Joins a small webcam to its foot, and lets a hand turn and lean it. Datum: centre of the swivel, z up, mm.
- Foot: a conical seat for a 10 mm ball, its wall 28° from vertical, with an 8.4 throat; above it a mouth 8.9 across at z 4.4. At least 8° of lean every way.
- A rubber ring, 5 bore and 2 cord, presses from below with its centre plane at z -4.56. A flat plate lies at z -5.56.
- Camera: two shells close round the part from front and back. They have a 7.66 round opening up to z 12.4, then a 5.16 square one in a shelf from z 12.4 to 14. The part must not turn or pull out.
- A circuit board's lower edge is at z 16.
- Load: 10 N sideways at z 26.
- Indoor use; 6,000 a year.

A 10 mm ball on a 7.5 mm stem: the stem meets the mouth at 8.5°, just past the lean that is asked for. The ball is cut flat at z -4.5, about 1 mm above the plate.

The shells close from the sides, so the grip can be a waist. It is 5 mm square and a little taller than the 1.6 mm shelf, with 0.08 mm of play on each face. The square stops turning, and a 1.2 mm head above it stops pulling out. The head ends at z 15.3, under the board.

The waist is also the weakest section. Its moment is 10 × 13.6 = 136 N mm, and with the bore its modulus is 19.8 mm³, so it sees 7 MPa, which ABS carries easily.

A bore from 3.3 to 2.6 mm runs right through, so the moulding has no thick middle to sink. The tool parts along the axis, and a slide enters from the ball.

The part in build123d (millimetres):

```python
"""Neck."""

from build123d import *

BALL_R = 5
STEM_D = 7.5
WAIST, WAIST_Z, WAIST_H, WAIST_PLAY, NECK_HEAD, NECK_BORE = 5, 12.4, 1.6, 0.08, 1.3, (3.3, 2.6)
ON_FLOOR = (Align.CENTER, Align.CENTER, Align.MIN)
NECK_TOP = WAIST_Z + WAIST_H + NECK_HEAD


def neck_bore():
    with BuildPart() as bore:
        with Locations((0, 0, -BALL_R)):
            Cone(NECK_BORE[0] / 2, NECK_BORE[1] / 2, BALL_R + NECK_TOP, align=ON_FLOOR)
    return bore.part


with BuildPart() as neck:
    Sphere(BALL_R)
    split(bisect_by=Plane.XY.offset(0.5 - BALL_R))
    Cylinder(STEM_D / 2, NECK_TOP, align=ON_FLOOR)
    # A square waist that keys it in the shells
    with BuildSketch(Plane.XY.offset(WAIST_Z - WAIST_PLAY)):
        Circle(STEM_D)
        Rectangle(WAIST, WAIST, mode=Mode.SUBTRACT)
    extrude(amount=WAIST_H + 2 * WAIST_PLAY, mode=Mode.SUBTRACT)
    add(neck_bore(), mode=Mode.SUBTRACT)

result = neck.part
```
